A hollow ball, 106 mm outside and 100 inside, gathers a pool cleaner's water, and this upper half leads it to a swivelling hose; its lower half has a recess in the rim, 103 mm across and 3 deep. Heights from the ball's centre: a guard's hub (bore 50.7 mm) turns from 50 to 67.5 and must stop 30° each way, for which it has two stops inside at radii up to 43, their faces 8.2 mm beyond lines from the axis at 30° to either side of +x; a washer, 36 x 42 x 2 mm, lies at 83 under the hose neck, whose 35.4 mm pilot reaches 8 mm below the neck's flange; and a cap screws on from above 68, with a 44.1 mm bore that widens to 46 mm over its lowest 1.8 mm, thread ridges 0.85 deep at 4 mm pitch and two sprung teeth at 22.25 mm radius. The hose pulls with 50 N, suction reaches 0.3 bar, the joint to the lower half must be tight, and 20,000 are made a year.

Everything above the ball's equator turns on one axis, so one ASA injection moulding carries it all. The wall is 3 mm. At 0.3 bar the sphere sees only 0.03 x 51.5 / 6 = 0.26 MPa.

At the rim a tongue, 3 mm long, enters the lower half's recess. A ridge 0.5 mm high on its end melts in the ultrasonic weld and seals it. The hub turns on a 50 mm journal, 18 mm long, above a shoulder. Beside it stands a key, 16 mm wide, which meets the hub's stops.

The neck above is 42 mm across with a 36 mm bore, so its end face matches the washer. It has two turns of thread with 45° flanks. At the thread's foot two rows of six small teeth, 7° apart, catch the cap's sprung teeth wherever it comes home. Two mould splits form thread and teeth.

The part in build123d (millimetres):

```python
"""Upper shell. The half of the sphere that carries the deflector's journal and the swivel's neck."""

import math
from build123d import *

WALL = 3
DIRECTOR_H = 0.5
SPHERE_R = 53
STEP_H = 3
SHOULDER_R, SHOULDER_Z, JOURNAL_R, JOURNAL_Z = 28, 50, 25, 68
NECK_R, NECK_BORE_R, NECK_Z = 21, 18, 83
THREAD_PITCH, THREAD_DEPTH, THREAD_TURNS, THREAD_Z, THREAD_CREST = 4, 0.85, 2, 73.4, 0.6
DETENT_R, DETENT_W, DETENT_H, DETENT_LEAD, DETENT_COUNT, DETENT_PITCH = 22.7, 0.4, 1.4, 0.7, 6, 7  # keep the swivel's drag from undoing the retainer
KEY_R = 35
KEY_W = 16
KEY_ROOT_Z = 35
KEY_Z = 59
KEY_T = 2.6


def turned(points):
    """A solid of revolution about z, from its half section (radius, height)."""
    with BuildPart(mode=Mode.PRIVATE) as solid:
        with BuildSketch(Plane.XZ):
            with BuildLine():
                Polyline(*points, close=True)
            make_face()
        revolve(axis=Axis.Z)
    return solid.part


def block(*rows):
    """A drafted block through rectangles (z, x0, x1, y0, y1)."""
    return Solid.make_loft([Wire.make_polygon([(x0, y0, z), (x1, y0, z), (x1, y1, z), (x0, y1, z)]) for z, x0, x1, y0, y1 in rows], ruled=True)


def thread(root_r, crest_r, z):
    """A right-hand thread with 45 degree flanks, in half turns, whose middle starts on +x at height z."""
    sunk = root_r - math.copysign(0.35, crest_r - root_r)
    crest, root = THREAD_CREST / 2, THREAD_CREST / 2 + abs(crest_r - sunk)
    section = Face(Wire.make_polygon([(r, 0, z + h) for r, h in ((sunk, -root), (crest_r + 0.02, -crest), (crest_r - 0.02, crest), (sunk, root))]))
    half_turn = Solid.sweep(section, Edge.make_helix(THREAD_PITCH, THREAD_PITCH / 2, root_r, center=(0, 0, z)), is_frenet=True)
    return [Pos(0, 0, k * THREAD_PITCH / 2) * Rot(0, 0, 180 * k) * half_turn for k in range(2 * THREAD_TURNS)]


def detents():
    """Two rows of teeth at the foot of the thread, ramped on top and on both flanks, so that the retainer's fingers click in wherever it comes home."""
    root, half = NECK_R - 0.3, DETENT_W / 2
    section = lambda tip, height: Wire.make_polygon([(x, y, JOURNAL_Z + height) for x, y in ((root - tip - half, root), (half + tip - root, root), (half, tip), (-half, tip))])
    tooth = Solid.make_loft([section(*row) for row in ((DETENT_R, 0), (DETENT_R, DETENT_H), (NECK_R + 0.3, DETENT_H + DETENT_LEAD))], ruled=True)
    return [tooth.rotate(Axis.Z, row + (k - (DETENT_COUNT - 1) / 2) * DETENT_PITCH) for row in (0, 180) for k in range(DETENT_COUNT)]


inner_r, tongue_r = SPHERE_R - WALL, SPHERE_R - WALL / 2
throat_r, low = JOURNAL_R - WALL, SHOULDER_Z - 8
with BuildPart() as shell:
    Sphere(SPHERE_R, arc_size1=0, align=None, rotation=(0, 0, 90))
    add(turned([(0, low), (SHOULDER_R + 0.2, low), (SHOULDER_R, SHOULDER_Z), (JOURNAL_R + 0.1, SHOULDER_Z), (JOURNAL_R - 0.1, JOURNAL_Z), (NECK_R, JOURNAL_Z), (NECK_R, NECK_Z), (0, NECK_Z)]).rotate(Axis.Z, 90))
    add(block(*[(z, KEY_R - KEY_T / 2 - d, KEY_R + KEY_T / 2 + d, -KEY_W / 2 - d, KEY_W / 2 + d) for z, d in ((KEY_ROOT_Z, 0.3), (KEY_Z, 0))]))
    Sphere(inner_r, rotation=(0, 0, 90), mode=Mode.SUBTRACT)
    add(turned([(inner_r, 0), (inner_r + 0.05, -STEP_H), (tongue_r - 0.25, -STEP_H), (tongue_r - 0.08, -STEP_H + 0.8), (tongue_r - 0.05, 0)]).rotate(Axis.Z, 90))
    add(turned([(0, low), (throat_r + 4, low), (throat_r + 0.2, SHOULDER_Z - 1), (throat_r, JOURNAL_Z - 5), (NECK_BORE_R + 0.15, JOURNAL_Z - 1.5), (NECK_BORE_R, NECK_Z), (0, NECK_Z)]), mode=Mode.SUBTRACT)
    for ridge in thread(NECK_R, NECK_R + THREAD_DEPTH, THREAD_Z):
        add(ridge)
    for tooth in detents():
        add(tooth)
    add(turned([(inner_r + 0.2, -STEP_H), (inner_r + 0.65, -STEP_H - DIRECTOR_H), (inner_r + 1.1, -STEP_H)]).rotate(Axis.Z, 90))

result = shell.part
```
